Two of these per robot, 6,000 a year, hold a 7 kg battery at its ends. It is steel-cased, 180 wide, 270 long and 95 high.

Origin: the middle of the battery in plan, on top of the tray's foot. The battery's underside is at 28 mm, its top at 123, its end face at y 135. A foam pad of 46 x 44, centred 51 mm up, fills 3.5 mm between battery and strap once squeezed. The tray's foot runs out to y 161 and takes two M5 screws at x ±25, y 153. The deck above starts at 141 mm.

At the rear, the same piece carries an infrared receiver on two M3 press-in studs, 36 mm apart and 77 mm up. Take 3 g in a van, so 210 N along the battery, and don't let it hop out of its tray. A technician removes the rear one on site.

One Z-shaped strip does three jobs. Its foot lies under the two screws, its upright backs the foam pad, and a lip 1 mm above the battery reaches about 11 mm over it and keeps it down. Both ends use the same piece, so the receiver's holes are in each.

The van load decides the thickness. 210 N at 51 mm is 10.7 N m. At the foot's screw holes 59 mm of width is left, and in 2.5 mm steel that gives about 174 MPa, under the 235 MPa yield. At 2 mm it would be 272 MPa and bend.

S235 is laser cut 70 mm wide and bent twice on the brake, with inside radii equal to the thickness. The stud holes are drilled to 3 mm afterwards. Powder coating finishes it.

The part in OpenSCAD (millimetres):

```openscad
// Battery strap. It stands on the tray's foot, and its lip reaches over the battery; the rear one carries the docking receiver.

$fn = 96;
eps = 0.01;

SIDES = [1, -1];
CLEAR_5 = 5.5;
HATCH_Z0 = 121;
WINDOW_Z = 172;
CASTOR_H = 85;
CHASSIS_Z = CASTOR_H;
CHASSIS_T = 8;
CHASSIS_TOP = CHASSIS_Z + CHASSIS_T;
BATTERY = [180, 270, 95];
BATTERY_Z = HATCH_Z0 + 2;
TRAY_T = 2;
TRAY_END_Y = 161;
PAD_GAP = 3.5;
STRAP_W = 70;
STRAP_T = 2.5;
STRAP_LIP = 15;
STRAP_Z = CHASSIS_TOP + TRAY_T;
STRAP_Y = BATTERY[1] / 2 + PAD_GAP + STRAP_T;
STRAP_SCREWS = [for (s = SIDES) [s * 25, TRAY_END_Y - 8]];
RECEIVER_PITCH = 36;
RECEIVER_D = 3;

inner = STRAP_Y - STRAP_T;
top = BATTERY_Z + BATTERY[2] + 1 - STRAP_Z;
bend = STRAP_T;  // radius inside each bend

function arc(centre, r, from, to, steps = $fn / 4) =
    [for (i = [0:steps])
        let (a = from + (to - from) * i / steps)
        centre + r * [cos(a), sin(a)]];

// The side profile (y, z) of the bent strip.
module profile() {
    lip_bend = [inner - bend, top - bend];
    foot_bend = [STRAP_Y + bend, STRAP_T + bend];
    polygon(concat(
        [[inner - STRAP_LIP, top]],
        arc(lip_bend, bend, 90, 0),
        arc(foot_bend, bend + STRAP_T, 180, 270),
        [[TRAY_END_Y, 0], [TRAY_END_Y, STRAP_T]],
        arc(foot_bend, bend, 270, 180),
        arc(lip_bend, bend + STRAP_T, 0, 90),
        [[inner - STRAP_LIP, top + STRAP_T]]
    ));
}

module strap() {
    difference() {
        rotate([90, 0, 90])
            linear_extrude(STRAP_W, center = true)
                profile();

        // screws into the tray's foot
        for (p = STRAP_SCREWS)
            translate([p[0], p[1], -1])
                cylinder(d = CLEAR_5, h = 20);

        // docking receiver
        for (s = SIDES)
            translate([s * RECEIVER_PITCH / 2, inner - eps, WINDOW_Z - STRAP_Z])
                rotate([-90, 0, 0])
                    cylinder(d = RECEIVER_D, h = STRAP_T + 2 * eps);
    }
}

strap();
```
